- Lies under the screws that hold a robot's wrist head to its gearbox.
- Twelve M4 screws of class 12.9, with 7 mm heads, on a 57 mm circle. Each pulls with about 6.8 kN.
- They clamp the head's floor, a milled face 70 mm across in cast aluminium that yields at about 170 MPa.
- A rubber cable bush stands in the middle of that floor, 39 mm across at its lip.
- The joint carries up to 178 N m, reversing, and must not loosen over the years.
- Dry, inside a closed head.
- 300 a year.

Directly under a screw head the pressure would be 6.8 kN over 23 mm², about 300 MPa. The cast aluminium would creep away and the screws would go slack. One hard ring under all twelve spreads each screw's force at about 30 degrees through its 3 mm, over some 65 mm². That makes 105 MPa, below the 170 at which the casting yields.

The ring is 3 mm thick, 48 mm inside and 66 outside. That carries the whole of every head, clears the cable bush by more than 4 mm all round and stays 2 mm inside the milled face. A single ring also can't be left out or dropped one by one, as loose washers can.

Wear plate of 450 HB is bought hard, so the heads don't dig in and no heat treatment follows. It is cut by laser, with 4.5 mm holes, and blackened.

CAD program (CadQuery, mm):

```python
"""J5 washer ring."""

import cadquery as cq

WASHER_T = 3  # hard rings between the reducers' output screws and the aluminium links
CLEARANCE = {3: 3.4, 4: 4.5, 5: 5.5, 6: 6.6, 8: 9, 10: 11, 12: 13.5}
OUT_PCD, OUT_N, OUT_M = 57, 12, 4
J5_WASHER = (24, 33)  # radii

result = (
    cq.Workplane("XY")
    .circle(J5_WASHER[1])
    .circle(J5_WASHER[0])
    .extrude(WASHER_T)
    .cut(
        cq.Workplane("XY")
        .polarArray(OUT_PCD / 2, 180 / OUT_N, 360, OUT_N)
        .circle(CLEARANCE[OUT_M] / 2)
        .extrude(WASHER_T)
    )
)
```
